Inside the hollow beam of a plasma cutting gantry, something must keep the box square every 750 mm. The box is 614 mm wide inside, front to rear, and 251 mm high between floor and deck. Weld seams run along its corners. The deck goes on last, so its underside can't be reached from within.

Two things pass along the beam. A steel band, 34 mm wide and standing on edge, runs 28 mm behind the front plate's inner face, its middle 129 mm above the floor; it moves and must touch nothing. A bundle of a dozen cables lies 430 to 490 mm behind the front plate, 65 to 140 mm above the floor, and is drawn in after welding.

Power sources of 140 kg stand on the deck. Eight per beam, 320 a year.

The plate has to hold the box's corners at right angles and still let a band and a cable bundle through. It is 6 mm S235, 614 × 251 mm, laser-cut in one pass and welded to the front and rear plates, which can be reached before the deck closes the box. The four corners are cut off by 12 mm to clear the long seams.

The band gets its own slot, 20 × 54 mm. That leaves 10 mm at each edge of the band and nearly 10 mm on each face. The cables get a window of 440 × 140 mm, far larger than the bundle, so plugs and a hand can pass. Its corners have a 40 mm radius, which avoids a sharp notch but does nothing for the cables: between plates they sag onto the window's straight lower edge, 59 mm above the floor. Left sharp from the laser, that edge could cut into live motor cables as they are drawn in or shake, so the window's edges are rounded to 2 mm on both faces before the plate is welded in. The slot's edges stay as cut, since the band doesn't touch them.

What remains is a frame at least 52 mm deep above and below the window, with 72 mm between window and slot.

The part in build123d (millimetres):

```python
"""Diaphragm.

x runs along the beam from the plate's middle; y runs to the rear, with the front plate's inner face at 20;
z runs up, with the upper face of the box's floor at 886.
"""

from build123d import *

def both(half, middle=0):
    return (middle - half, middle + half)


def mid(span):
    return (span[0] + span[1]) / 2


def size(span):
    return span[1] - span[0]


CENTRE = [(0, 0)]
BEAM_Z = 880
BEAM_Y = (8, 640)
DECK_Z = 1145
FRONT_T = 12
REAR_T = 6
DECK_T = 8
FLOOR_T = 6
DIAPHRAGM_T = 6
BEAM_IN, BEAM_TOP = (BEAM_Y[0] + FRONT_T, BEAM_Y[1] - REAR_T), DECK_Z - DECK_T
BEAM_WINDOW = (440, 140)
BEAM_WINDOW_AT = [(350, 1015)]
BEAM_WINDOW_EDGE = 2  # the cables lie on it
BLOCK_H = 40
BAND_Z, BAND_W, BAND_T, BAND_BAR_T = 1015, 34, 0.2, 8
PULLEY_D = 80
PULLEY_Y = -BLOCK_H + BAND_BAR_T + BAND_T + PULLEY_D / 2
WAY = {"x": Vector(1, 0, 0), "y": Vector(0, 1, 0), "z": Vector(0, 0, 1)}
CUT = Mode.SUBTRACT


def across(axis, level):
    return {"x": Plane.YZ.offset(level), "y": Plane.XZ.offset(-level), "z": Plane.XY.offset(level)}[axis]


def block(xs, ys, zs, mode=Mode.ADD):
    with Locations((mid(xs), mid(ys), mid(zs))):
        Box(abs(size(xs)), abs(size(ys)), abs(size(zs)), mode=mode)


def pads(axis, span, sizes, points=CENTRE, radius=0, mode=Mode.ADD):
    with BuildSketch(across(axis, span[0])) as sketch:
        with Locations(*points):
            RectangleRounded(*sizes[:2], radius) if radius else Rectangle(*sizes[:2])
    extrude(sketch.sketch, size(span), dir=WAY[axis], mode=mode)


def windows(axis, span, sizes, points=CENTRE, radius=0):
    pads(axis, span, sizes, points, radius, CUT)


span = both(DIAPHRAGM_T / 2)
with BuildPart() as part:
    block(span, BEAM_IN, (BEAM_Z + FLOOR_T, BEAM_TOP))
    chamfer(part.edges().filter_by(Axis.X), 12)
    windows("x", span, BEAM_WINDOW, BEAM_WINDOW_AT, 40)
    rims = [edge for face in part.faces().filter_by(Axis.X) for wire in face.inner_wires() for edge in wire.edges()]
    fillet(rims, BEAM_WINDOW_EDGE)  # before the slot is cut, whose edges stay as they are
    windows("x", span, (20, BAND_W + 20), [(round(PULLEY_Y + PULLEY_D / 2), BAND_Z)], 5)

result = part.part
```
